- Job: one of two upper arms of a car scissor jack. It links the saddle under the car to a trunnion at the jack's side.
- Datum: the saddle rivet, 10 mm, with the partner arm's rivet 30 mm away. The two arms are the same piece, one turned half round, and must turn equally from 5 to 64 degrees.
- Trunnion at 168 mm: 25 mm diameter through one side, 19 mm through the other.
- Saddle walls and lower-arm ears are both 34 mm apart inside, and this arm turns between them.
- A nut assembly 28.8 mm wide travels inside it, on the trunnion's centre line.
- Thrust along the arm: up to 9.6 kN while lifting. A sill rolled by 4 degrees adds a turning load at the saddle end.
- Stored for years in the damp.
- 600,000 a year.

The neighbours leave little choice of width: 34 mm outside and 28.8 mm inside. Walls of 2 mm, 33.4 mm over the outside, leave 0.3 mm of play on every face.

A channel in S355 sheet fits that and suits a progressive die. Its web lies 18 mm from the pivot line, clear of the nut, and stops 26.5 mm short of the trunnion. There the two walls carry everything. They are 21 mm deep: 9.6 kN / 84 mm² = 114 MPa, plus about 82 MPa because their middle lies 2.5 mm off the thrust line. S355 has ample reserve.

Stub teeth of module 5 are cut in both walls round the rivet, so the partner turns by the same angle. One wall's teeth are half a pitch from the other's, which lets one pressing serve both sides. At 2 mm wide they are the weak point. I estimate first yield at 1.0 to 1.5 kN a wall, to be tested with a rolled sill. Electrocoat finishes it.

The model, in FreeCAD:

```python
"""Upper arm."""

import FreeCAD as App
import Part
from FreeCAD import Vector
from math import acos, cos, degrees, radians, sin, sqrt, tan

ARM = 168  # rivet to trunnion
RIVET_X = 15  # half the rivet spacing, and the pitch radius of the teeth
T, BEND_R = 2, 3  # sheet of arms and base, inner bend radius
CORNER_R = 1  # of punched outlines
SIDE_PLAY = 0.3  # between walls that turn on each other
HOLE_PLAY = 0.3  # of pins in punched holes
TOOTH_PITCH, PRESSURE_ANGLE, BACKLASH = 60, 30, 0.6
TIP_R, ROOT_R, TOOTH_R = 18, 11.2, 1.5
FIRST_GAP, GAPS = 90, 3  # degrees from the arm's length; the other wall has its gaps between these, and takes over where this one lets go
STAGGER = {-1: 0, 1: TOOTH_PITCH / 2}
GUSSET_ANGLE, GUSSET_X = 55, 28  # from the sector's rim down to the wall's edge
WEB_DEPTH = 18  # pivot line to the outside of the web
WALL_FOOT = BEND_R + T - WEB_DEPTH  # where the flat of a wall begins
EAR_R, EAR_BLEND = 16.5, 8
LOWER_EAR = 19
UPPER_HALF = LOWER_EAR - T - SIDE_PLAY
UPPER_EDGE, UPPER_WEB = 8, (16, 141.5)
NOTCH_W, NOTCH_DEPTH = 5, 4.5
RIVET_D = 10
PIN_D = 19
BARREL_D = 25
EAR_PIN = {-1: BARREL_D, 1: PIN_D}  # in the walls of a lower arm; the upper arm lies the other way up


def polar(r, angle):
    return Vector(r * cos(radians(angle)), r * sin(radians(angle)), 0)


def arc(a, b, c):
    return Part.Arc(a, b, c).toShape()


def line(a, b):
    return Part.LineSegment(a, b).toShape()


def sheet(edges):
    """Flat sheet centred on XY, from its outline."""
    face = Part.Face(Part.Wire(edges))
    return face.translated(Vector(0, 0, -T / 2)).extrude(Vector(0, 0, T))


def disc(r, x=0):
    """Round sheet centred on XY."""
    return Part.makeCylinder(r, T, Vector(x, 0, -T / 2))


def upright_edges(shape):
    """Edges that run through the thickness of a flat sheet."""
    return [e for e in shape.Edges if e.BoundBox.ZLength > T / 2]


def tooth_gap():
    """One gap about +x: involute flanks and a round root."""
    base_r = RIVET_X * cos(radians(PRESSURE_ANGLE))
    involute = lambda r: degrees(tan(acos(min(1, base_r / r))) - acos(min(1, base_r / r)))
    half = lambda r: TOOTH_PITCH / 4 + degrees(BACKLASH / 4 / RIVET_X) + involute(r) - involute(RIVET_X)
    mid_r = (base_r + TIP_R) / 2
    mouth = Part.makePolygon([
        polar(TIP_R, half(TIP_R)),
        polar(2 * TIP_R, half(TIP_R)),
        Vector(2 * TIP_R, 0, 0),
        polar(2 * TIP_R, -half(TIP_R)),
        polar(TIP_R, -half(TIP_R)),
    ])
    return sheet(
        [arc(polar(base_r, half(base_r)), polar(mid_r, half(mid_r)), polar(TIP_R, half(TIP_R)))]
        + mouth.Edges
        + [
            arc(polar(TIP_R, -half(TIP_R)), polar(mid_r, -half(mid_r)), polar(base_r, -half(base_r))),
            arc(polar(base_r, -half(base_r)), Vector(ROOT_R, 0, 0), polar(base_r, half(base_r))),
        ]
    )


def flat_wall(side, edge, pin_d):
    """An arm's wall lying flat, its rivet at the origin: toothed sector, gusset, shank and ear."""
    gap, gaps = tooth_gap(), GAPS - (side > 0)
    below = Part.makeBox(2 * TIP_R, TIP_R, T, Vector(-TIP_R, WALL_FOOT - TIP_R, -T / 2))
    shank = sheet(Part.makePolygon([
        Vector(0, WALL_FOOT, 0),
        Vector(ARM, WALL_FOOT, 0),
        Vector(ARM, edge, 0),
        Vector(GUSSET_X, edge, 0),
        polar(TIP_R, GUSSET_ANGLE),
        Vector(0, WALL_FOOT, 0),
    ]).Edges)
    wall = disc(TIP_R).cut(below).fuse(shank).removeSplitter()
    for i in range(gaps):
        angle = FIRST_GAP + STAGGER[side] + i * TOOTH_PITCH
        wall = wall.cut(gap.rotated(Vector(0, 0, 0), Vector(0, 0, 1), angle))
    corners = [
        e for e in upright_edges(wall)
        if e.CenterOfMass.x < ARM / 2 and e.CenterOfMass.Length > RIVET_X
    ]
    wall = wall.makeFillet(TOOTH_R, corners)
    wall = wall.fuse(disc(EAR_R, ARM)).removeSplitter()
    corners = [e for e in upright_edges(wall) if ARM - EAR_R < e.CenterOfMass.x < ARM - 0.01]
    wall = wall.makeFillet(EAR_BLEND, corners)
    wall = wall.cut(disc((RIVET_D + HOLE_PLAY) / 2))
    return wall.cut(disc((pin_d + HOLE_PLAY) / 2, ARM))


def upper_web():
    """An upper arm's web with its two bends, and the notch in its outer end."""
    x0, x1 = UPPER_WEB
    flat = UPPER_HALF - T - BEND_R
    outer, inner = (BEND_R + T) * sqrt(0.5), BEND_R * sqrt(0.5)
    at = lambda y, z: Vector(x0, y, z)
    profile = Part.Wire([
        arc(at(UPPER_HALF, WALL_FOOT), at(flat + outer, WALL_FOOT - outer), at(flat, -WEB_DEPTH)),
        line(at(flat, -WEB_DEPTH), at(-flat, -WEB_DEPTH)),
        arc(at(-flat, -WEB_DEPTH), at(-flat - outer, WALL_FOOT - outer), at(-UPPER_HALF, WALL_FOOT)),
        line(at(-UPPER_HALF, WALL_FOOT), at(T - UPPER_HALF, WALL_FOOT)),
        arc(at(T - UPPER_HALF, WALL_FOOT), at(-flat - inner, WALL_FOOT - inner), at(-flat, T - WEB_DEPTH)),
        line(at(-flat, T - WEB_DEPTH), at(flat, T - WEB_DEPTH)),
        arc(at(flat, T - WEB_DEPTH), at(flat + inner, WALL_FOOT - inner), at(UPPER_HALF - T, WALL_FOOT)),
        line(at(UPPER_HALF - T, WALL_FOOT), at(UPPER_HALF, WALL_FOOT)),
    ])
    web = Part.Face(profile).extrude(Vector(x1 - x0, 0, 0))
    notch = Part.makeBox(2 * NOTCH_DEPTH, NOTCH_W, T, Vector(x1 - NOTCH_DEPTH, -NOTCH_W / 2, -WEB_DEPTH))
    notch = notch.makeFillet(CORNER_R, upright_edges(notch))
    return web.cut(notch)


arm = upper_web()
for side in (1, -1):
    wall = flat_wall(side, UPPER_EDGE, EAR_PIN[-side])
    wall = wall.rotated(Vector(0, 0, 0), Vector(1, 0, 0), 90)
    arm = arm.fuse(wall.translated(Vector(0, side * (UPPER_HALF - T / 2), 0)))

result = arm.removeSplitter()
Part.show(result)
```
